A centrifuge's upright motor, 76 mm across, has to float on three rubber mounts, and this part joins them. Seen from above and measured from the motor's axis, the mounts are 20 mm across with M6 studs pointing up, at 52 mm radius and 90, 210 and 330°; the motor's foot has four M4 threads at 25 mm radius, the first at 45°, and is unscrewed from below; an accelerometer with one M3 screw sits at 52 mm and 270°, and an M4 earth stud at 52 mm and 30°. At full speed, 1 g out of balance pulls with 204 N, turning with the rotor, 107 mm above the part; a power supply stands 67.5 mm from the axis at 270° and a drain tube 67 mm from it at 150°, the surroundings are dry, and 3,000 are needed a year.

All interfaces lie in one plane, so a flat disc of 3 mm DC01 will do, cut by laser and zinc-plated. Its radius of 64 mm covers the mounts with 2 mm to spare, and leaves at least 3 mm to the power supply and the drain tube for the motor's rocking.

The imbalance gives a moment of 204 x 0.107 = 22 N m. If the mounts had to take all of it, one would carry 2 x 22 / (3 x 0.052) = 282 N. Where it pulls the disc away from the motor, it acts 34 mm outside the line of two motor screws, and bends the 114 mm of steel left there with about 6 x 282 x 34 / (114 x 3²) = 56 MPa. That is under half of this steel's yield.

Holes of 6.6 mm take the mounts' studs and 4.5 mm holes the motor's screws. The accelerometer's M3 thread is cut straight into the plate, so the sensor feels the motor's movement without a bracket between. The earth stud is pressed into a 4 mm hole.

The model, in build123d:

```python
"""Motor plate."""

import math
from build123d import *

def polar(radius, angle):
    return radius * math.cos(math.radians(angle)), radius * math.sin(math.radians(angle))


DOWN = (Align.CENTER, Align.CENTER, Align.MAX)
CUT = Mode.SUBTRACT
SEAM = 40
CLEAR = 4.5
FLOOR = SEAM
BACK = 266.5
MOUNT_H = 20
PLATE_T = 3
PLATE_R = 64
PLATE_TOP = FLOOR + MOUNT_H + PLATE_T
MOUNTS = [polar(52, 90 + k * 120) for k in range(3)]
MOTOR_HOLES = [polar(25, 45 + k * 90) for k in range(4)]
SHAKE_AT = (0, -52)
EARTHS = Pos(100, -36, FLOOR), Plane((-45, BACK, 205), (1, 0, 0), (0, -1, 0)).location, Pos(*polar(52, 30), PLATE_TOP)  # chassis, rear panel, motor plate


def drill(places, d, depth=6):
    """Holes through the sheet at these places of the piece that is being built."""
    with Locations(*places):
        Cylinder(d / 2, 2 * depth, mode=CUT)


with BuildPart() as plate:
    Cylinder(PLATE_R, PLATE_T, align=DOWN)
    drill(MOUNTS, 6.6)
    drill(MOTOR_HOLES, CLEAR)
    drill([SHAKE_AT], 3)  # tapped M3
    drill([Pos(0, 0, -PLATE_TOP) * EARTHS[2]], 4)

result = plate.part
```
